- Two of these run on the wall of a lift arm's column and hold the swinging arm upright against its load.
- Track: painted steel, 218 mm in diameter. It must not be scored.
- Axis: parallel to the column's, 90 mm from the twin roller's axis. Its distance from the column is set to suit the roller and can be adjusted by 3 mm, by turning an eccentric stud; this also brings the axis up to 3 mm nearer the twin's.
- Bearings: two sealed ball bearings per roller, 25 × 52 × 15 mm, on a fixed stud with a spacer between them made to suit.
- Load: up to 7.2 kN, radial, often standing still; motion at walking pace.
- 5 to 40 °C, dusty and sometimes damp.
- 600 a year.

A steel roller would score the paint, so this one is PA6, turned from cast rod. At 75 mm across it keeps 15 mm clear of its twin, and still 9 mm when both studs are turned to the end of their adjustment. The tread is 50 mm wide; less its 2 mm edge chamfers, 7.2 kN spreads to about 157 N per mm of width. Whether it takes a flat while parked under load has to be tested.

Each end has a seat for one bearing, 16 mm deep, so the bearing lies 1 mm inside the face. Nylon grows with warmth and damp, and a metal-style press fit would let go. The seats are therefore 0.35 mm smaller than the bearings.

Between the seats an 18 mm long waist is left at 46 mm bore. It touches only the outer rings, and because it is shut in between them the roller can't walk off along its stud.

The model, in OpenSCAD:

```openscad
// Roller. Its waist is shut in between the two bearings, so it can't walk off them.

$fn = 192;

NYLON_PRESS = 0.35;  // 0.7% of a bearing's seat in cast nylon, which swells with warmth and damp
LEAD = 0.5;
ROLLER_D = 75;
ROLLER_WIDE = 50;
ROLLER_WAIST = 46;
ROLLER_CHAMFER = 2;
BALL_BEARING_D = 52;  // 6205-2RS
BALL_BEARING_WIDE = 15;

seat = BALL_BEARING_D - NYLON_PRESS;
deep = BALL_BEARING_WIDE + 1;

module half_section() {
    polygon([
        [seat / 2, LEAD],
        [seat / 2 + LEAD, 0],
        [ROLLER_D / 2 - ROLLER_CHAMFER, 0],
        [ROLLER_D / 2, ROLLER_CHAMFER],
        [ROLLER_D / 2, ROLLER_WIDE - ROLLER_CHAMFER],
        [ROLLER_D / 2 - ROLLER_CHAMFER, ROLLER_WIDE],
        [seat / 2 + LEAD, ROLLER_WIDE],
        [seat / 2, ROLLER_WIDE - LEAD],
        [seat / 2, ROLLER_WIDE - deep],
        [ROLLER_WAIST / 2, ROLLER_WIDE - deep],
        [ROLLER_WAIST / 2, deep],
        [seat / 2, deep]
    ]);
}

module roller() {
    rotate_extrude() half_section();
}

roller();
```
